- Carries the heat of a lamp's LED ring, up to 17.7 W, to the air inside a plastic housing with vents above.
- Datum: the lens axis, and the face toward the LED board, z = 0, with z pointing up.
- The board is a ring, 146 mm inside and 198 outside, stuck to that face with thermal tape.
- Four 2.9 mm screws pass at 77.5 mm radius, at 45, 135, 225 and 315 degrees, into bosses that press from above.
- Two wires pass at (61.5, 47) and (74.5, 56).
- Room: radius 71 to 99.8 mm, up to z = 25. Behind x = 69, within 33 mm of the x axis, a web and a circuit board come down to z = 6.
- It hangs at the end of a long arm, so every gram counts.
- 20,000 a year.

Little air moves in the housing, so I want area and a surface that radiates, for little weight. A shallow tray of 0.8 mm aluminium does this. Its floor is a ring as wide as the board, 146 to 198 mm, flat out to 192 mm, where the bend begins, and its rim stands up 19 mm.

The floor's upper face and both faces of the rim come to about 0.034 m². At 10 W/m²K, 17.7 W gives about 52 K over the air round it. That is a rough figure, to be tested.

The tray is drawn in one stroke from 3003 sheet, with 2 mm inside the bend, then trimmed and pierced. Black anodising makes it radiate.

Behind x = 91 the rim is cut down to 4 mm, which clears the web and the circuit board by 2 mm. Screw holes are 3.2 mm. The wire holes are 5.5 mm, and the outer one still lies on the flat, just inside the bend.

CAD program (FreeCAD, mm):

```python
"""Heat sink."""

from math import cos, radians, sin

import FreeCAD as App
import Part
from FreeCAD import Vector

SCREW_HOLE = 3.2
RING_IN = 73
RING_OUT = 99
RING_SCREW_R, RING_SCREW_AT = 77.5, (45, 135, 225, 315)
RING_PADS, WIRE_HOLE = {"+": (61.5, -47), "-": (74.5, -56)}, 5.5
SINK_T = 0.8
SINK_H = 19
SINK_BEND = 2
SINK_CUT, SINK_LIP = 91, 4  # its rim is cut down behind, for the web and the circuit board


def polar(r, angle):
    return Vector(r * cos(radians(angle)), r * sin(radians(angle)), 0)


def ring_holes():
    """The floor's round opening, and its holes for the LED board's screws and wires."""
    return (
        [Part.makeCylinder(RING_IN, SINK_H)]
        + [Part.makeCylinder(SCREW_HOLE / 2, SINK_H, polar(RING_SCREW_R, a)) for a in RING_SCREW_AT]
        + [Part.makeCylinder(WIRE_HOLE / 2, SINK_H, Vector(x, -y, 0)) for x, y in RING_PADS.values()]
    )


def tray(inset=0, height=SINK_H):
    """The outside of the heat sink, or with an inset its hollow."""
    body = Part.makeCylinder(RING_OUT - inset, height, Vector(0, 0, inset))
    bottom = [e for e in body.Edges if e.CenterOfMass.z < inset + 0.01]
    return body.makeFillet(SINK_BEND + SINK_T - inset, bottom)


rim_cut = Part.makeBox(RING_OUT, 2 * RING_OUT, SINK_H, Vector(SINK_CUT, -RING_OUT, SINK_LIP))

result = tray().cut(tray(SINK_T))
for hole in ring_holes():
    result = result.cut(hole)
result = result.cut(rim_cut)

Part.show(result)
```
